At each end of a filling robot's crossbeam, one block stops the head and carries the beam's front cover. Use one design for both ends; 200 a year.

Datum: the block's seat on the beam, mid-height, at the plane where the stop face must stand. The column is 13.5 mm outward of that plane. M4 screws come up through the seat 7 mm outward, 33 mm up and down, and reach 9 mm in. The cover lies 35 mm above the seat, with M3 screws 8 mm outward, 23.5 mm up and down.

On the stop face sits a rubber buffer with a 5 mm long M4 stud, central, 17 mm above the seat. One end also has a sensor, with M3 screws 12.2 and 31.8 mm to one side of the middle, 25.5 mm above the seat. The seat is two strips, from 20 to 38 mm above and below the middle. A 10 kg head at 500 mm/s puts about 500 N on the buffer.

This is a solid block with holes on three faces, so I mill it from 6061, stop face first, and tap the edges in a jig.

It is 13 mm thick, which fills the space but for 0.5 mm at the column. The height above the seat is 35 mm, to meet the cover. Across, 74 mm leaves 2 mm of metal outside the M4 threads and stays 1 mm inside the seat's outer edges.

The buffer's force tries to tip the block about its outer edge, 6 mm from the screws: 500 x 17 / 6 = 1420 N, or 710 N a screw, which M4 carries easily. If it did yield, the column would catch it after 0.5 mm.

Every block gets the sensor's two threads, though only one end uses them. That keeps one part. It is anodised.

The model, in CadQuery:

```python
"""Y end block, lying on its seat: X points outward from the stop face, Y runs up and down the beam, Z stands off the seat."""

import math
import cadquery as cq

SPAN_HALF = 217.5
STRIP_T = 3
STRIP_GROOVE = 23.5
W_BLOCK = 29
GUIDE_HEIGHT = 13
W_Y_SEAT = W_BLOCK - GUIDE_HEIGHT
END_U = 204
SENSOR_V = 22
W_SENSOR = 41.5
W_BUFFER = 33
Y_END_HALF, W_STRIP = 37, 51
PITCH = {3: 0.5, 4: 0.7}
RUN_OUT = {3: 1, 4: 1.5}
DRILL_POINT = 140


def tan(degrees):
    return math.tan(math.radians(degrees))


def tapped(work, d, depth):
    """Tapped blind holes at the points on the workplane, each with the drilled core running on to a point."""
    core = d - PITCH[d]
    end = -depth - RUN_OUT[d]
    hole = (
        cq.Workplane("XZ")
        .polyline([
            (0, 0),
            (d / 2, 0),
            (d / 2, -depth),
            (core / 2, -depth),
            (core / 2, end),
            (0, end - core / 2 / tan(DRILL_POINT / 2)),
        ])
        .close()
        .revolve(360, (0, 0), (0, 1))
        .val()
    )
    return work.cutEach(lambda loc: hole.moved(loc), useLocalCoords=True)


length = SPAN_HALF - END_U - 0.5
height = W_STRIP - W_Y_SEAT
body = cq.Workplane("XY").box(length, 2 * Y_END_HALF, height, centered=(False, True, False))

# The holes for the sensor and the buffer in the stop face
body = tapped(
    body.faces("<X").workplane(origin=(0, SENSOR_V, W_SENSOR - W_Y_SEAT)).pushPoints([(-9.8, 0), (9.8, 0)]),
    3, 6 - 2 + RUN_OUT[3],
)
body = tapped(
    body.faces("<X").workplane(origin=(0, 0, W_BUFFER - W_Y_SEAT)).pushPoints([(0, 0)]),
    4, 6.5,
)

# M4x25 screws through the seat
body = tapped(
    body.faces("<Z").workplane(origin=(211 - END_U, 0, 0)).pushPoints([(0, -33), (0, 33)]),
    4, 25 - W_Y_SEAT + RUN_OUT[4],
)

# M3x8 screws through the strip
body = tapped(
    body.faces(">Z").workplane(origin=(212 - END_U, 0, height)).pushPoints([(0, -STRIP_GROOVE), (0, STRIP_GROOVE)]),
    3, 8 - STRIP_T + RUN_OUT[3],
)

result = body
```
